Under the elbow of a robot arm, a fixed post rises through the joint and holds a pulley that stands still. This part carries the post and closes the link from below. Heights are from the link's underside; angles are about the elbow's axis, 0° pointing away from the shoulder.

1. The link has a round-ended opening of 27.5 mm radius about the axis, open toward the shoulder. Its round end spans ±81°; from there it widens. On that side a flush lid closes it, cut out at 36.15 mm radius about the axis to clear the cap. The link's own end is 40 mm in radius.
2. Link threads: M3 at radius 31.5, ±30° and ±85°. Two 4 mm dowels at radius 32, ±60°, stand 4 mm out.
3. The post is 21.96 mm in diameter. Its foot lies at height -4.5 and has three M3 threads on a 15.5 mm circle, one of them at 0°.
4. A 4 mm hose meets the post at height 2, from the shoulder side, on a fitting that ends 18 mm from the axis.
5. Belt torque on the post: up to 9 N m. A bearing steadies its top.
6. At most 10 mm below the link. 600 a year, in a cleanroom.

Between cap and link, 9 N m must not rest on screw friction alone. The two dowels stand 55 mm apart, so each takes about 165 N, which is 13 MPa in a 4 mm pin. Their holes are reamed; four countersunk screws only clamp.

The post must stand on the joint's axis, so a 54.96 mm spigot and the 22 mm post seat, 1 mm deep, are turned in one chucking from 6061. The opening's round end spans only 162°, so the spigot cannot keep the cap from shifting toward the shoulder. The dowels do that, so their holes are placed from the post seat.

The cap is 72 mm across and 7.5 mm deep. It is hollowed to a 4 mm floor, which gives room round the hose fitting. Toward the shoulder a 12 mm gap is milled in the spigot, since at height 2 the hose would otherwise foul it.

The post's own three screws can't carry the 9 N m by friction. At 7.75 mm radius it is about 390 N each. At a friction coefficient of 0.15 this takes 2.6 kN of clamp force a screw, but a stainless M3 yields at about 2.3 kN, so the post would slip. Two 3 mm dowels therefore join the post's foot to the 3 mm of floor under it, at ±60° on the 15.5 mm circle. They stand 13.4 mm apart, so each takes about 670 N, which is 95 MPa in the pin and 75 MPa on the floor round it. Their holes go right through the floor, and are reamed and placed from the post seat like the others. The post's designer is asked for two holes in the foot to match, 6 mm deep and reamed for a press fit: dowels 8 mm long are pressed 5 mm into them, and end flush with the cap's underside. All seven screws are countersunk from below, so the underside stays flush and easy to wipe. It is anodised, with a 1 mm rounded edge.

The model, in CadQuery:

```python
"""Lower elbow cap. Carries the elbow post. Two dowels take the forearm belt's torque from the post, and two pass it to the link; the gap in the spigot lets the hose in."""

import math
import cadquery as cq

FIT, PIN_GRIP = 0.04, 0.02  # FIT comes off the spigot's diameter; PIN_GRIP is added to the dowel holes'
ARM_DOWEL = (4, 10, 6)  # ISO 2338: diameter, length, length sunk in the link
CLEAR = {2: 2.4, 2.5: 2.9, 3: 3.4, 4: 4.5, 5: 5.5, 6: 6.6, 8: 9}


def polar(radius, angles, about=(0, 0)):
    return [(about[0] + radius * math.cos(math.radians(a)), about[1] + radius * math.sin(math.radians(a))) for a in angles]


def circle_of(pcd, count, start=0, about=(0, 0)):
    return polar(pcd / 2, [start + 360 * k / count for k in range(count)], about)


def both(*sizes):
    return [side * size for size in sizes for side in (-1, 1)]


REGISTER = 1
EDGE_LOW = 1
LOW_CAP_R, LOW_CAP_H = 36, 7.5
LINK_ROOM = (55, 27.5)
LOW_CAP_FLOOR, LOW_CAP_SCREWS, LOW_CAP_DOWELS = 4, polar(31.5, both(30, 85)), polar(32, both(60))
ELBOW_POST_D = 22
POST_SCREWS = circle_of(15.5, 3)
POST_DOWEL_D, POST_DOWELS = 3, polar(15.5 / 2, both(60))  # ISO 2338, 8 long, of which 5 are pressed into the post's foot
POST_Z0 = LOW_CAP_FLOOR - LOW_CAP_H - REGISTER


def countersink(body, points, m):
    """For ISO 10642 heads, 2.24 d across."""
    return body.faces("<Z").workplane(origin=(0, 0, 0)).pushPoints(points).cskHole(CLEAR[m], 2.24 * m, 90)


def dowel_hole(body, points, d, length, sunk):
    """Reamed for its free end."""
    bore, depth = d + PIN_GRIP, length - sunk + 1
    tool = (
        cq.Workplane("XZ")
        .polyline([(0, 0), (bore / 2, 0), (bore / 2, -depth), (0, -depth - 0.3 * bore)])
        .close()
        .revolve(360, (0, 0, 0), (0, 1, 0))
    )
    for x, y in points:
        body = body.cut(tool.translate((x, y, 0)))
    return body


spigot, floor = 2 * LINK_ROOM[1] - FIT, LOW_CAP_FLOOR - LOW_CAP_H

cap = (
    cq.Workplane("XY", origin=(0, 0, -LOW_CAP_H))
    .circle(LOW_CAP_R)
    .extrude(LOW_CAP_H)
    .faces("<Z")
    .edges()
    .fillet(EDGE_LOW)
)
cap = cap.union(cq.Workplane("XY").circle(spigot / 2).extrude(1.5))
cap = cap.cut(cq.Workplane("XY", origin=(0, 0, floor)).circle((spigot - 4) / 2).extrude(1.5 - floor))
cap = cap.cut(cq.Workplane("XY").center(-LOW_CAP_R / 2, 0).rect(LOW_CAP_R, 12).extrude(1.5))
cap = cap.cut(cq.Workplane("XY", origin=(0, 0, POST_Z0)).circle(ELBOW_POST_D / 2).extrude(floor - POST_Z0))
cap = countersink(cap, LOW_CAP_SCREWS + POST_SCREWS, 3)
cap = dowel_hole(cap, LOW_CAP_DOWELS, *ARM_DOWEL)
# the post's dowels pass through the floor and end flush below
cap = cap.cut(cq.Workplane("XY", origin=(0, 0, -LOW_CAP_H)).pushPoints(POST_DOWELS).circle((POST_DOWEL_D + PIN_GRIP) / 2).extrude(POST_Z0 + LOW_CAP_H))

result = cap
```
